A fitter joins a chuck to the lathe's drawbar with this piece, turning it from the front through an 18 mm hole; it then carries 19.3 kN of pull, and the same in push. Its seat is the front end of a retaining nut 30 mm long, with a 22.2 mm bore chamfered by 1 mm, and ahead of that seat is a pocket 36.5 mm across and 18.3 mm deep. Behind the seat, the drawbar's M20 x 2.5 internal thread begins at 45.5 mm, and at 24 mm a sprung 3.5 mm ball presses on the shank from the side to keep the setting. The yearly need is 600.

The pull goes through an M20 thread whose relief is 16.5 mm across: 19,300 / 214 = 90 MPa, easy for tempered 42CrMo4. The screw is turned from bar, threaded and blackened.

The thread is 36 mm long and ends 74 mm behind the seat, so about 28 mm enters the drawbar and there is length left for setting. The 22 mm shank runs in the nut with 0.2 mm of play. Six drilled dimples take the ball; each step moves the drawbar by 2.5 / 6 = 0.42 mm.

The head, 33 mm across and 18 mm high, floats by 0.3 mm in its pocket, so it can turn. A radius of 1 mm under it fits inside the nut's chamfer. The socket takes a 14 mm key, the largest common size that passes the 18 mm hole. It is 10 mm deep, with 2 mm more for the broach's chips, and 6 mm of the head stays solid below.

CAD program (build123d, mm):

```python
"""Draw screw. The origin is under the head."""

import math
from build123d import *

CHAMFER = 1
DRAW_M, DRAW_THREAD_L, DRAW_L, SHANK_D, SHANK_L = 20, 36, 74, 22, 32  # M20 x 2.5 for the drawbar
DRAW_RELIEF_D = 16.5
HEAD_D = 33
HEAD_H = 18
SOCKET_AF, SOCKET_H, SOCKET_PILOT, SOCKET_PILOT_H = 14.1, 10, 14.25, 12  # as in ISO 4762, for a key of 14
DIMPLES, DIMPLE_D, DIMPLE_H, CENTRE_H = 6, 2.5, 1.5, 3
NUT_L = 18
FLANGE_T = 12
UP = (Align.CENTER, Align.CENTER, Align.MIN)

head, shank, thread, relief = HEAD_D / 2, SHANK_D / 2, DRAW_M / 2, DRAW_RELIEF_D / 2
start, lead = DRAW_THREAD_L - DRAW_L, thread - relief
with BuildPart() as screw:
    with BuildSketch(Plane.XZ) as profile:
        Polygon((0, -DRAW_L), (relief, -DRAW_L), (thread, lead - DRAW_L), (thread, start), (relief, start), (relief, -SHANK_L),
                (shank - CHAMFER, -SHANK_L), (shank, CHAMFER - SHANK_L), (shank, 0), (head, 0), (head, HEAD_H - CHAMFER),
                (head - CHAMFER, HEAD_H), (0, HEAD_H), align=None)
        fillet(profile.vertices().sort_by_distance((shank, 0))[0], CHAMFER)
    revolve(axis=Axis.Z)
    with BuildSketch(Plane.XY.offset(HEAD_H)):
        RegularPolygon(SOCKET_AF / 2, 6, major_radius=False)
    extrude(amount=-SOCKET_H, mode=Mode.SUBTRACT)
    with Locations((0, 0, HEAD_H)):
        Hole(SOCKET_PILOT / 2, SOCKET_PILOT_H)
    with Locations((0, 0, -DRAW_L)):  # centre hole
        Cone(CENTRE_H * math.tan(math.radians(30)), 0, CENTRE_H, align=UP, mode=Mode.SUBTRACT)
    with Locations((0, 0, -NUT_L - FLANGE_T / 2)), PolarLocations(shank, DIMPLES):
        Cylinder(DIMPLE_D / 2, 2 * DIMPLE_H, rotation=(0, 90, 0), mode=Mode.SUBTRACT)

result = screw.part
```
